Gear tub and swing arm of a floor robot's left drive wheel; 100,000 a year; hair and dust.
- Datum: wheel axis, 0.8 mm outboard of the tyre; x rearward, y up, z outboard (mm).
- Axle: two bushes, 9 outside, 5 long. The wheel's dish is free to radius 28, z -10.2.
- Pivot: 3 mm pin at (-62, -12.5), between eyes at z -11.2 and 18.1; swings 22.8 degrees.
- Motor: face on z 0 at (-52, 5), boss 6.2, two M2 screws 17 apart.
- Gears: z 1.8 to 13.3; two clusters, 31.7 across, on 2 mm pins at (-34.9, 14.6), (-15.3, 13.8); output 33.8 across.
- Cover: on z 13.6; 2.2 mm screws at (-31, -10.2), (-55, 30), (13.1, 15.6).
- Upper stop: y 32.9 at x -35.
- Wheel-up switch: plunger at y -4.7, z 6.2, to be held at x -64.5.
- Load: 17 N at z -9.6; 0.6 Nm peak.

One ABS moulding holds axle, gear pins, motor and pivot, so the gear centres depend on one tool. It is a tub with 1.6 mm walls, parted at its rim, and its outline wraps the gears with about 0.8 mm to spare at the rim.

The tyre's load acts 9.6 mm inboard of the floor. If the hub stayed within the tub, the load would overhang the nearer bush's middle by 12 mm. So a hub 12.6 mm across reaches 10 mm into the wheel's dish, with a fillet at its foot. The bushes' middles are then at z -7.5 and -0.9, and the overhang is 2.1 mm. Under the robot's weight they bear 17 x 8.7 / 6.6 = 22 N and 5 N.

The drive loads them harder. At the peak of 0.6 Nm the output gear's teeth press with 600 / 16.45 / cos 20° = 39 N at z 11.5. That puts 39 x 19 / 6.6 = 112 N on the outer bush and 39 x 12.4 / 6.6 = 73 N on the inner one. The tyre's push along the floor, 600 / 35 = 17 N, adds as much as the weight does. Even if all this acted in one direction, neither bush would bear more than 122 N. On the straight 2.8 mm of its seat that is 122 / (9 x 2.8) = 5 N/mm², and ABS yields at about 40.

The pivot is a tube 28.2 mm long, which nearly fills the gap between the eyes and keeps the wheel upright. Its bore is narrowest at 3.15 mm, where two mould pins meet, and opens toward both ends.

The outline's top, over the first cluster, meets the upper stop. A round bead along the mould's pull presses the switch's plunger squarely.

The model, in build123d:

```python
"""Left arm case."""

import math
from build123d import *

DRAFT = 0.6  # degrees, on hidden walls, ribs and bores
CASE_FILLET = 0.8
THIN_FILLET = 0.6
DROP_SWITCH = (128, -73.3, 27.4)
SWITCH_H = 5.8
PLUNGER_TIP = 9.5
DROP_PRESSED = 2.7
DROP_CAM_D, DROP_CAM_Z = 4, DROP_SWITCH[2] + SWITCH_H / 2 - 0.5  # the bead on a wheel's arm that bears on its plunger's face
PILOT_S = 1.75
BOSS_S = 4.8
MODULE = 0.7
PINION = 12
CLUSTER = 44
FINAL = 47
CASE_T = 1.6
CASE_H = 13.6
LEVELS = (2, 5.9, 9.8)  # the three planes of mesh
SCREW_SPAN = 17  # between a small motor's screws
TYRE_R = 35
AXLE_Y, ARM_X = -2, 120.8
PIVOT = (-62, -12.5)
HORN = (-55, 30)


def step(start, angle, r):
    return start[0] + r * math.cos(math.radians(angle)), start[1] + r * math.sin(math.radians(angle))


def bearing_of(a, b):
    return math.degrees(math.atan2(b[1] - a[1], b[0] - a[0]))


def crossing(a, ra, b, rb):
    """The point ra from a and rb from b, left of the way from a to b."""
    d = math.dist(a, b)
    return step(a, bearing_of(a, b) + math.degrees(math.acos((ra * ra + d * d - rb * rb) / (2 * ra * d))), ra)


def poly(points, r=0):
    if sum(a[0] * b[1] - a[1] * b[0] for a, b in zip(points, [*points[1:], points[0]])) < 0:
        points = points[::-1]
    face = Face(Wire.make_polygon([(*p, 0) for p in points]))
    return face.fillet_2d(r, face.vertices()) if r else face


def rect(xs, ys, r=0, grow=0):
    (x0, x1), (y0, y1) = sorted(xs), sorted(ys)
    return poly([(x0 - grow, y0 - grow), (x1 + grow, y0 - grow), (x1 + grow, y1 + grow), (x0 - grow, y1 + grow)], r)


def hull(*circles):
    """The outline of a belt drawn tight round circles (centre, radius)."""
    reach = lambda c, a: c[0][0] * math.cos(math.radians(a)) + c[0][1] * math.sin(math.radians(a)) + c[1]
    touched = [max(circles, key=lambda c: reach(c, k + 0.01)) for k in range(360)]
    ring = [c for c, before in zip(touched, [touched[-1], *touched]) if c is not before]
    runs = [bearing_of(a[0], b[0]) - math.degrees(math.acos((a[1] - b[1]) / math.dist(a[0], b[0]))) for a, b in zip(ring, [*ring[1:], ring[0]])]
    edges = []
    for k, (centre, r) in enumerate(ring):
        start, end, (onward, onward_r) = runs[k - 1], runs[k], ring[(k + 1) % len(ring)]
        edges.append(Edge.make_three_point_arc(*[step(centre, a, r) for a in (start, start + (end - start) % 360 / 2, end)]))
        edges.append(Edge.make_line(step(centre, end, r), step(onward, end, onward_r)))
    return Face(Wire(edges))


def merged(*faces):
    return faces[0].fuse(*faces[1:]).clean().faces()[0]


def prism(face, z0, z1, draft=DRAFT):
    """The outline as it is at z0, drawn to z1 and narrowing by the draft."""
    solid = Solid.extrude(face.moved(Location((0, 0, z0))), (0, 0, z1 - z0))
    if not draft:
        return solid
    sides = [f for f in solid.faces() if abs(f.normal_at().Z) < 0.5]
    return solid.draft(sides, Plane((0, 0, z0), z_dir=(0, 0, math.copysign(1, z1 - z0))), draft)


def flat(face, z0, z1):
    return prism(face, z0, z1, 0)


def rod(at, d, z0, z1, draft=DRAFT):
    """A round boss or hole, d across at z0."""
    base, length = Plane((*at, z0), x_dir=(0.6, 0.8, 0), z_dir=(0, 0, math.copysign(1, z1 - z0))), abs(z1 - z0)
    return Solid.make_cone(d / 2, d / 2 - length * math.tan(math.radians(draft)), length, base) if draft else Solid.make_cylinder(d / 2, length, base)


def pin(at, d, z0, z1):
    return rod(at, d, z0, z1, 0)


def face_at(solid, z):
    return min(solid.faces().filter_by(Axis.Z), key=lambda f: abs(f.center().Z - z))


def blunt(solid, z, r):
    """The solid, rounded at its end at that height: a hood, or the room in a tub."""
    return solid.fillet(r, face_at(solid, z).edges())


def footed(solid, z, r):
    """A wall or post with a fillet round its foot, where it stands on a plate at that height."""
    box = solid.bounding_box()
    plate = flat(rect((box.min.X, box.max.X), (box.min.Y, box.max.Y), 0, 2 * r), z, z - math.copysign(1, box.center().Z - z))
    standing = (solid + plate).solid()
    return standing.fillet(r, face_at(standing, z).inner_wires()[0].edges()) - plate


def seat(d, floor, mouth):
    """The bore for a pressed bush or bearing: straight at its floor, with a lead-in toward its mouth."""
    land = floor + math.copysign(2.8, mouth - floor)
    return pin((0, 0), d - 0.04, floor, land) + rod((0, 0), d - 0.04, land, mouth, -4)


def solids_of(shapes):
    return [solid for shape in shapes for solid in shape.solids()]


def join(*shapes):
    add(solids_of(shapes))


def cut(*shapes):
    add(solids_of(shapes), mode=Mode.SUBTRACT)


def train(motor, second_angle, final, bulge):
    """Axes of a three-stage train: motor, first cluster, second cluster, output."""
    apart = MODULE * (PINION + CLUSTER) / 2
    second = step((0, 0), second_angle, MODULE * (PINION + final) / 2)
    first = crossing(second, apart, motor, apart) if bulge > 0 else crossing(motor, apart, second, apart)
    return motor, first, second, (0, 0)


WHEEL_TRAIN = train((-52, 5), 138, FINAL, -1)
WHEEL_LUGS = [(-31, -10.2), HORN, step((0, 0), 50, 20.4)]


def arm_outline(inset=0):
    motor, first, second, output = ((p, r - inset) for p, r in zip(WHEEL_TRAIN, (12.6, 18.3, 18.3, MODULE * FINAL / 2 + 2.9)))
    return merged(hull(motor, first, second, output), hull((PIVOT, 4 - inset), (motor[0], 9 - inset)), hull((HORN, 2.5 - inset), (step(motor[0], 50, 8), 11 - inset)))


def motor_screws(motor, first, span=SCREW_SPAN):
    return [step(motor, bearing_of(motor, first) + a, span / 2) for a in (-90, 90)]


def gear_case(outline, axes, lugs):
    """The tub that carries the motor, with the seats of both clusters' pins."""
    motor, first, second, _ = axes
    join(prism(outline(0), CASE_H, 0, 1), *[rod(p, BOSS_S, CASE_H, 0, 1) for p in lugs if not outline(CASE_T).is_inside((*p, 0))], pin(first, 5, -1.4, 0), pin(second, 5, -1.4, 0))
    cut(blunt(prism(outline(CASE_T), CASE_H, CASE_T, 1), CASE_T, THIN_FILLET))
    join(pin(first, 5, CASE_T, LEVELS[0] - 0.15), rod(second, 5, CASE_T, LEVELS[1] - 0.15), *[rod(p, BOSS_S - 0.4, CASE_T, CASE_H) for p in lugs if outline(CASE_T).is_inside((*p, 0))])
    cut(pin(first, 1.98, -0.4, 6), pin(second, 1.98, -0.4, 6), pin(motor, 6.3, -1, 3), *[pin(p, 2.2, -1, 3) for p in motor_screws(motor, first)], *[rod(p, PILOT_S, CASE_H, CASE_T) for p in lugs])


cam_r = DROP_CAM_D / 2 - (ARM_X + CASE_H - DROP_SWITCH[0]) * math.tan(math.radians(DRAFT))
cam_y = DROP_SWITCH[1] + PLUNGER_TIP - DROP_PRESSED + cam_r
with BuildPart() as case:
    join(rod((cam_y - AXLE_Y, DROP_CAM_Z - TYRE_R), DROP_CAM_D, CASE_H, 0))  # bead for the wheel-drop switch
    gear_case(arm_outline, WHEEL_TRAIN, WHEEL_LUGS)
    join(footed(rod((0, 0), 12.6, 0, -10), 0, CASE_FILLET), rod(PIVOT, 7.2, 0, -10.8), rod(PIVOT, 6.9, CASE_T, 17.4, 0.8))
    cut(seat(9, -5, -10), rod((0, 0), 6.4, CASE_T - 5, -5, -10), seat(9, CASE_T - 5, CASE_T), rod(PIVOT, 3.15, 3, -11, -0.52), rod(PIVOT, 3.15, 3, 18, -0.52))

result = case.part
```
